- **Purpose:** lets a pinion drive a robot's carriage along a floor track for 3,500 mm.
- **Pinion:** module 4, 25 straight teeth, 20°, 42 mm face, upright axle. Datum: its axis, and the level of the mounting bar's top. Its teeth start 1 mm above that level.
- **Mounting bar:** steel, 30 mm thick; its edge lies 46 mm from the pinion's axis.
- **Behind:** guide blocks pass 91 mm from the axis.
- **Above:** the carriage passes at 60 mm.
- **Force:** 8.6 kN rated, 21 kN peak, both ways.
- **Backlash** must be adjustable on site.
- **Surroundings:** greased, with some scale dust.
- **Yearly number:** 150.

The pinion sets module and pressure angle, and its 50 mm pitch radius sets the pitch line. A 40 mm square bar, whose teeth reach 4 mm past that line, leaves 5 mm to the guide blocks behind.

At the 21 kN peak one tooth, in mesh over 39 mm, sees 21,000 / (39 × 4 × 0.485) = 278 MPa. C45 with induction-hardened teeth suits that and the wear. The bar is sawn, toothed, drilled and then hardened.

It has 300 teeth over 3,770 mm, more than the travel, so the pinion stays at least 100 mm from both ends. Both ends lie in the middle of a tooth gap, which leaves no thin half tooth.

Sixteen plain 11 mm holes take M10 screws from above. Their play lets the rack move toward the pinion to set the backlash. The holes stand 15 mm from the back, clear of the tooth roots.

CAD program (build123d, mm):

```python
"""Rack."""

import math
from collections import namedtuple
from functools import cache
from build123d import *

Z = Vector(0, 0, 1)
PITCH = {3: 0.5, 4: 0.7, 5: 0.8, 6: 1, 8: 1.25, 10: 1.5, 12: 1.75, 16: 2, 20: 2.5}
TAP_DRILL = {3: 2.5, 4: 3.3, 5: 4.2, 6: 5, 8: 6.8, 10: 8.5, 12: 10.2, 16: 14, 20: 17.5}
CLEARANCE = {3: 3.4, 4: 4.5, 5: 5.5, 6: 6.6, 8: 9, 10: 11, 12: 13.5, 16: 17.5, 20: 22}
COUNTERBORE = {5: 10, 6: 11, 8: 15, 10: 18, 12: 20, 16: 26, 20: 36}
Holes = namedtuple("Holes", "kind d spots way depth sink", defaults=[0])


def grid(xs, ys, zs):
    return [Vector(x, y, z) for x in xs for y in ys for z in zs]


def row(count, pitch, middle=0):
    return [middle + pitch * (k - (count - 1) / 2) for k in range(count)]


def oblong(x0, y0, x1, y1, r=0):
    return [(x0, y0, r), (x1, y0, r), (x1, y1, r), (x0, y1, r)]


def outline(points, plane=Plane.XY, lofted=False):
    """The face inside corners (x, y) or rounded corners (x, y, radius); a loft's corners are cubic curves."""
    if sum(a[0] * b[1] - a[1] * b[0] for a, b in zip(points, [*points[1:], points[0]])) < 0:
        points = points[::-1]
    corners, edges = [], []
    for before, p, after in zip([points[-1], *points], points, [*points[1:], points[0]]):
        at = Vector(p[0], p[1])
        if len(p) < 3 or not p[2]:
            corners.append([at])
            continue
        a, b = ((Vector(q[0], q[1]) - at).normalized() for q in (before, after))
        half = math.acos(a.dot(b)) / 2
        run = p[2] / math.tan(half)
        pull = run - 4 / 3 * p[2] * math.tan((math.pi / 2 - half) / 2)
        between = [at + a * pull, at + b * pull] if lofted else [at + (a + b).normalized() * (p[2] / math.sin(half) - p[2])]
        corners.append([at + a * run, *between, at + b * run])
    for corner, following in zip(corners, [*corners[1:], corners[0]]):
        if len(corner) > 1:
            edges.append((Edge.make_bezier if lofted else Edge.make_three_point_arc)(*corner))
        if (corner[-1] - following[0]).length > 1e-5:
            edges.append(Edge.make_line(corner[-1], following[0]))
    return plane * Face(Wire(edges))


def section(profile):
    """The half section (radius, z) of a round piece."""
    return outline(profile, Plane.XZ)


def prism(points, z0, z1, plane=Plane.XY):
    return Solid.extrude(outline(points, plane.offset(z0)), plane.z_dir * (z1 - z0))


def drill_depth(holes):
    """How deep the full diameter of the drill goes."""
    return holes.depth + (3 * PITCH[holes.d] if holes.kind == "tap" else 0)


def ream_drill(d):
    return d - (0.2 if d < 13 else 0.5)


def drill(patterns):
    """Puts hole patterns into the part that is being built."""
    room = []
    for holes in patterns:
        r, deep = (CLEARANCE[holes.d] if holes.kind == "clear" else holes.d) / 2, drill_depth(holes)
        mouth = [(0, -holes.sink - 1), (COUNTERBORE[holes.d] / 2, -holes.sink - 1), (COUNTERBORE[holes.d] / 2, 0), (r, 0)] if holes.sink else [(0, -1), (r, -1)]
        core = TAP_DRILL[holes.d] / 2 if holes.kind == "tap" else 0
        end = [(r, holes.depth), (core, holes.depth), (core, deep), (0, deep + 0.6 * core)] if core else [(r, deep + 1), (0, deep + 1)]
        if holes.kind == "ream blind":
            core = ream_drill(holes.d) / 2
            end = [(r, deep), (core, deep), (0, deep + 0.6 * core)]
        tool = Solid.revolve(section(mouth + end), 360, Axis.Z)
        room += [Plane(spot, z_dir=holes.way) * tool for spot in holes.spots]
    add(room, clean=False, mode=Mode.SUBTRACT)


BACKLASH = 0.06  # of the module, on each gear
RACK_MODULE = 4
RACK_TEETH = 300
RACK_PITCH = math.pi * RACK_MODULE
RACK_LENGTH = RACK_TEETH * RACK_PITCH
RACK_BOLTS = Holes("clear", 10, grid(row(16, 245, RACK_LENGTH / 2), [-21], [40]), -Z, 40)  # the play in these holes sets the backlash


@cache
def make_rack():
    """Its pitch line is the x axis; it starts and ends in the middle of a gap."""
    m, lean = RACK_MODULE, math.tan(math.radians(20))
    half = RACK_PITCH / 4 + BACKLASH * m / 2
    gap = [(s * (half + y * lean), y) for s, ys in ((1, (-1.25 * m, m + 1)), (-1, (m + 1, -1.25 * m))) for y in ys]
    with BuildPart() as part:
        extrude(outline(oblong(0.2, m - 40, RACK_LENGTH - 0.2, m)), 40)
        add([prism([(x + k * RACK_PITCH, y) for x, y in gap], -1, 41) for k in range(RACK_TEETH + 1)], clean=False, mode=Mode.SUBTRACT)
        drill([RACK_BOLTS])
    return part.part


result = make_rack()
```
